At the end of a lamination tool the strip is only a skeleton, and both its edges need guiding past the blanking station. One design should serve both sides, turned half round.

Datum: on the strip's centre line at the rail's mid-length, on the die face. Strip 55 mm wide, 0.5 thick, riding 2 mm up; allow 0.25 mm of play at this side. The 51 mm blanking punch is centred at x −3 for one rail and +3 for the other. So is the 78 mm cutting ring, flush with the face, which nothing else holds down. Sprung pins 6 mm across rise at (±41, 26). M4 threads wait at (±53, 40). At (±29, 40) the die plate has a round hole and a slot along the strip, for 5 m6 dowels that are pressed into the rail. Screw heads start at y 56. Sharpening lowers the face, and the rail with it, by up to 1 mm. Twenty rails a year.

To fit either side, the rail is symmetrical end to end. The punch reaches 28.5 mm from the middle on one side or the other, so a single notch 61 mm wide clears both positions. It goes out to y 33, and beyond that the rail laps up to 6 mm over the ring's rim and holds it down.

The bar is 129 × 25 × 5 mm. Its channel is 3.6 mm high with the wall at y 27.75, and it clears the strip by 1.1 mm, or 0.1 mm after the last sharpening. Two notches 6.4 mm wide let the sprung pins rise.

A ragged skeleton can catch on a square lip. So the underside slopes up over the last 6 mm at each end, by 0.15 mm per millimetre, and the inner corners are cut back 3 mm. That cut ends the lip early, so it rises by 0.45 mm at its free edge and 0.8 mm at the wall.

The fresh skeleton, though, first enters the lip at the notches. After the last sharpening, square edges there would clear the strip by only 0.1 mm, so it could catch and jam the feed. So at x ±30.5, ±37.8 and ±44.2 the lip's underside also rises by 0.6 mm over 3 mm, which makes that 0.7 mm, and over the same length the wall draws back by 1 mm. At these edges 0.8 mm of the lip's 1.4 mm is left, with a 0.4 mm edge break on top.

O1 is milled, hardened and ground; the notches are wire-cut afterwards. Screws are countersunk flush.

CAD program (build123d, mm):

```python
"""Exit rail."""

from math import cos, radians, sin
from build123d import *

STRIP_W = 55
ENTRY_PLAY, TRACK_PLAY = 0.3, 0.5  # the entry rails pass coil slit 0.2 over size; lifters and exit rails leave room for camber too
LENGTH = 626
ENTRY, EXIT = 1, -1
WIRE_R = 0.2  # corner that the wire leaves
EXIT_PIN_X = 41
RAIL_T, RAIL_IN, RAIL_OUT, RAIL_CORNER, RAIL_EDGE = 5, 25.5, 50.5, 2, 0.4
CHANNEL_H = 3.6  # rebate under the lip
RAMP_L, RAMP_H = 6, 0.9  # the exit rails' lips rise toward their ends
EXIT_RAIL_L, EXIT_HOLE_Y, EXIT_SCREW_X, EXIT_DOWEL_X = 129, 40, (-53, 53), (-29, 29)
EXIT_FLARE = 3  # the inner corners lead the strip into the channel
BLANK_NOTCH_W, BLANK_NOTCH_Y, PIN_NOTCH_W, PIN_NOTCH_Y = 61, 33, 6.4, 29.5
NOTCH_LEAD_L, NOTCH_LEAD_H, NOTCH_LEAD_W = 3, 0.6, 1  # toward each notch the lip rises and the wall draws back, to lead the fresh skeleton in
RAIL_CLEAR = 4.5
RAIL_SINK_D = 9.6
RAIL_DOWEL_D = 5


def box(length, width, r):
    return [(x * length / 2, y * width / 2, r) for x, y in ((-1, -1), (1, -1), (1, 1), (-1, 1))]


def placed(corners, x, y, angle=0):
    c, s = cos(radians(angle)), sin(radians(angle))
    return [(x + u * c - v * s, y + u * s + v * c, r) for u, v, r in corners]


def outline(corners):
    with BuildSketch(mode=Mode.PRIVATE) as sketch:
        Polygon(*[corner[:2] for corner in corners], align=None)
        for x, y, r in corners:
            fillet(sketch.vertices().sort_by_distance((x, y, 0))[0], r)
    return sketch.sketch


def lip_notch(x, width, to_y):
    return placed(box(width, 2 * (to_y - RAIL_IN), WIRE_R), x, RAIL_IN)


def lip_ramp(end):
    """The lead-in under one end of an exit rail's lip, as (z, x). It runs on past the lip both ways."""
    inner, outer = (end * (EXIT_RAIL_L / 2 + n * RAMP_L) for n in (-2, 1))
    return [(z, x, WIRE_R) for z, x in ((0, inner), (CHANNEL_H - RAMP_H, inner), (CHANNEL_H + 2 * RAMP_H, outer), (0, outer))][::end]


ENTRY_CHANNEL, EXIT_CHANNEL = (box(STRIP_W + play, 2 * CHANNEL_H, WIRE_R) for play in (ENTRY_PLAY, TRACK_PLAY))
RAMP_Y = (STRIP_W + TRACK_PLAY) / 2
EXIT_NOTCHES = [lip_notch(0, BLANK_NOTCH_W, BLANK_NOTCH_Y)] + [lip_notch(x, PIN_NOTCH_W, PIN_NOTCH_Y) for x in (-EXIT_PIN_X, EXIT_PIN_X)]


def exit_rail_outline():
    with BuildSketch(mode=Mode.PRIVATE) as sketch:
        with Locations((0, (RAIL_IN + RAIL_OUT) / 2)):
            Rectangle(EXIT_RAIL_L, RAIL_OUT - RAIL_IN)
        chamfer(sketch.vertices().group_by(Axis.Y)[-1], RAIL_CORNER)
        chamfer(sketch.vertices().group_by(Axis.Y)[0], EXIT_FLARE)
    return sketch.sketch


def notch_break(corners, z, size):
    """The room of the edge break round a notch, from z up; a negative size runs down."""
    with BuildPart(mode=Mode.PRIVATE) as room:
        with BuildSketch(Plane.XY.offset(z)):
            add(outline(corners))
            offset(amount=abs(size))
        extrude(amount=size, taper=45)
    return room.part


def notch_lead(x, end):
    """The room of the lead-in at a notch's edge, under the lip and in the wall. It runs on past both its ends by a third."""
    with BuildPart(mode=Mode.PRIVATE) as room:
        for n in (-1 / 3, 4 / 3):  # 0 is the plain channel, 1 the notch's edge
            with BuildSketch(Plane.YZ.offset(x + end * (1 - n) * NOTCH_LEAD_L)):
                Rectangle(2 * (RAMP_Y + n * NOTCH_LEAD_W), 2 * (CHANNEL_H + n * NOTCH_LEAD_H))
        loft()
    return room.part


def rail(sketch, channel, notches, hole_y, screw_xs, dowel_xs, windows=()):
    with BuildPart(mode=Mode.PRIVATE) as bar:
        extrude(sketch, RAIL_T)
        chamfer(bar.edges().filter_by(Plane.XY), RAIL_EDGE)
        extrude(Plane.YZ * outline(channel), LENGTH, both=True, mode=Mode.SUBTRACT)
        for corners in [*notches, *windows]:
            extrude(outline(corners), RAIL_T, mode=Mode.SUBTRACT)
        add([notch_break(corners, RAIL_T, -RAIL_EDGE) for corners in notches], mode=Mode.SUBTRACT)
        with Locations([(x, hole_y, RAIL_T) for x in screw_xs]):
            CounterSinkHole(RAIL_CLEAR / 2, RAIL_SINK_D / 2, counter_sink_angle=90)
        with Locations([(x, hole_y) for x in dowel_xs]):
            Hole(RAIL_DOWEL_D / 2)
    return bar.part


with BuildPart() as bar:
    add(rail(exit_rail_outline(), EXIT_CHANNEL, EXIT_NOTCHES, EXIT_HOLE_Y, EXIT_SCREW_X, EXIT_DOWEL_X))
    for end in (ENTRY, EXIT):
        extrude(Plane.ZX * outline(lip_ramp(end)), RAMP_Y, mode=Mode.SUBTRACT)
        for x, width in ((0, BLANK_NOTCH_W), (-EXIT_PIN_X, PIN_NOTCH_W), (EXIT_PIN_X, PIN_NOTCH_W)):
            add(notch_lead(x + end * width / 2, end), mode=Mode.SUBTRACT)

result = bar.part
```
